- This is the fixed internal gear of a planetary gearbox and also the middle of its housing.
- Datum: the input end face. The output housing's face meets it at 44 mm.
- Planets: three, 36 teeth, module 0.8, 20 degrees, centres on a 24 mm radius, from 16.65 to 40.65. The sun has 24 teeth.
- Bearing of 85 mm outside diameter, from 4.5 to 14.5, free to float endwise.
- Input flange: 85 mm spigot, 3.6 long. Output housing: 85 mm spigot, 2.7 long. Both must be coaxial with the teeth.
- Screws on a 100 circle at quarter points: four M8 reach 12.5 in from the input, four M6 reach 12 in from the output. Two 5 mm spring pins at 15 and 195 degrees enter the output end by 10.
- Reaction torque 250 Nm at the teeth and, with the motor's, 312 Nm at the output end, reversing. Backlash and mass should be low.
- Yearly need: 1,500. Outside at most 125 mm.

The planets fix the tooth count: 24 + 2 × 36 = 96, on a 76.8 mm pitch circle. The teeth are 25.5 long, which covers the planets at both ends.

Tempered 42CrMo4 tube is turned and then broached. The 85 mm seats at both ends are wider than the 78.8 tooth roots, so the broach passes straight through. Nitriding hardens the flanks with little distortion. Both seats are then ground from the teeth, to run within 0.01 of each other, and the ring is blackened.

The outside is 115. An M8 thread on the 100 circle then has 3.5 mm of steel toward the seat and the same toward the outside. The M8 and M6 drillings share their angles, but end about 6 mm apart.

Twelve 10 mm through holes between the screws remove 12 × 78.5 × 44 mm³, about 0.33 kg. Each tooth is cut 0.016 thin for running clearance.

The model, in CadQuery:

```python
"""Ring gear."""

import math
import cadquery as cq

EDGE, FINE_EDGE = 0.5, 0.3  # edge breaks
PLUG_D = 12
PLUG_PITCH = 1.5
CARRIER_BEARING = (65, 85, 10, 0.6)  # 61813; its outer ring floats
RING_PIN = (5, 20, 1, 1)  # ISO 8752: diameter, length, wall, taper
TAP_DRILL = {6: 5, 8: 6.8, 10: 8.5, PLUG_D: PLUG_D - PLUG_PITCH}
RING_INPUT_TAP = (8, 15, 19)
RING_OUTPUT_TAP = (6, 14, 17)
MODULE, PRESSURE_ANGLE = 0.8, 20
SUN_TEETH = 24
PLANET_TEETH = 36
RING_TEETH = SUN_TEETH + 2 * PLANET_TEETH
THINNING = 0.016  # of every tooth: with the needles' play, 0.1 degrees of backlash at the output
BODY_D, BODY_CIRCLE = 115, 100
RING_L = 44
RING_SEAT_D, RING_SEAT_L, RING_TEETH_L, RING_TIP_D = CARRIER_BEARING[1], 15.5, 25.5, 75.4
RING_PIN_ANGLES, RING_PIN_DEPTH = (15, 195), 10.5
LIGHTENING_D, LIGHTENING_ANGLES = 10, (30, 45, 60)  # holes between each two screws
RING_TEETH_END = RING_SEAT_L + RING_TEETH_L


def polar(radius, angle):
    return radius * math.cos(math.radians(angle)), radius * math.sin(math.radians(angle))


BODY_HOLES = [polar(BODY_CIRCLE / 2, a) for a in range(0, 360, 90)]
RING_PIN_HOLES = [polar(BODY_CIRCLE / 2, a) for a in RING_PIN_ANGLES]
LIGHTENING_HOLES = [polar(BODY_CIRCLE / 2, screw + a) for screw in range(0, 360, 90) for a in LIGHTENING_ANGLES]


def drilled(d, depth):
    """A blind hole down from z = 0, with the point of a 140 degree drill."""
    point = d / 2 * math.tan(math.radians(20))
    return (
        cq.Workplane("XZ")
        .polyline([(0, 0), (d / 2, 0), (d / 2, -depth), (0, -depth - point)])
        .close()
        .revolve(360, (0, 0, 0), (0, 1, 0))
    )


def tapped(thread, thread_depth, depth):
    thread_hole = cq.Workplane("XY").circle(thread / 2).extrude(-thread_depth)
    return drilled(TAP_DRILL[thread], depth).union(thread_hole)


def at_points(hole, points):
    """A copy of the hole at each point."""
    return cq.Workplane("XY").pushPoints(points).eachpoint(lambda loc: hole.val().moved(loc))


def flank(teeth, low, high, thinning):
    """An involute from radius low to high, as (radius, degrees from the tooth's middle)."""
    pressure = math.radians(PRESSURE_ANGLE)
    base = MODULE * teeth / 2 * math.cos(pressure)
    at_base = (math.pi / 2 - thinning / MODULE) / teeth + math.tan(pressure) - pressure
    radii = [low + (high - low) * k / 5 for k in range(6)]
    leans = [math.acos(min(1, base / r)) for r in radii]
    return [(r, math.degrees(at_base - math.tan(lean) + lean)) for r, lean in zip(radii, leans)]


def gear_outline(teeth, thinning=THINNING):
    """Teeth 1.25 modules each side of the pitch circle, rounded at both ends; the blank trims the tips."""
    pitch, step = MODULE * teeth / 2, 360 / teeth
    side = flank(teeth, pitch - 1.1 * MODULE, pitch + 1.1 * MODULE, thinning)
    outline = cq.Workplane("XY").moveTo(*polar(side[0][0], -side[0][1]))
    for middle in (k * step for k in range(teeth)):
        rise = [polar(r, middle - a) for r, a in side]
        fall = [polar(r, middle + a) for r, a in reversed(side)]
        outline = (
            outline.spline(rise[1:], includeCurrent=True)
            .threePointArc(polar(pitch + 1.25 * MODULE, middle), fall[0])
            .spline(fall[1:], includeCurrent=True)
            .threePointArc(
                polar(pitch - 1.25 * MODULE, middle + step / 2),
                polar(side[0][0], middle + step - side[0][1]),
            )
        )
    return outline.close()


# turned blank
input_seat = cq.Workplane("XY").circle(RING_SEAT_D / 2).extrude(RING_SEAT_L).faces(">Z").edges().fillet(EDGE)
output_seat = (
    cq.Workplane("XY", origin=(0, 0, RING_TEETH_END))
    .circle(RING_SEAT_D / 2)
    .extrude(RING_L - RING_TEETH_END)
    .faces("<Z")
    .edges()
    .fillet(EDGE)
)
ring = (
    cq.Workplane("XY")
    .circle(BODY_D / 2)
    .circle(RING_TIP_D / 2)
    .extrude(RING_L)
    .cut(input_seat)
    .cut(output_seat)
)
ring = ring.faces("<Z").edges().chamfer(EDGE)
ring = ring.faces(">Z").edges(cq.selectors.RadiusNthSelector(0)).chamfer(FINE_EDGE)

# teeth
ring = ring.cut(gear_outline(RING_TEETH, -THINNING).extrude(RING_L))

# holes
input_tap = tapped(*RING_INPUT_TAP).rotate((0, 0, 0), (1, 0, 0), 180)
output_tap = tapped(*RING_OUTPUT_TAP).translate((0, 0, RING_L))
pin_hole = drilled(RING_PIN[0], RING_PIN_DEPTH).translate((0, 0, RING_L))
ring = (
    ring.cut(at_points(input_tap, BODY_HOLES))
    .cut(at_points(output_tap, BODY_HOLES))
    .cut(at_points(pin_hole, RING_PIN_HOLES))
    .cut(cq.Workplane("XY").pushPoints(LIGHTENING_HOLES).circle(LIGHTENING_D / 2).extrude(RING_L))
)

result = ring
```
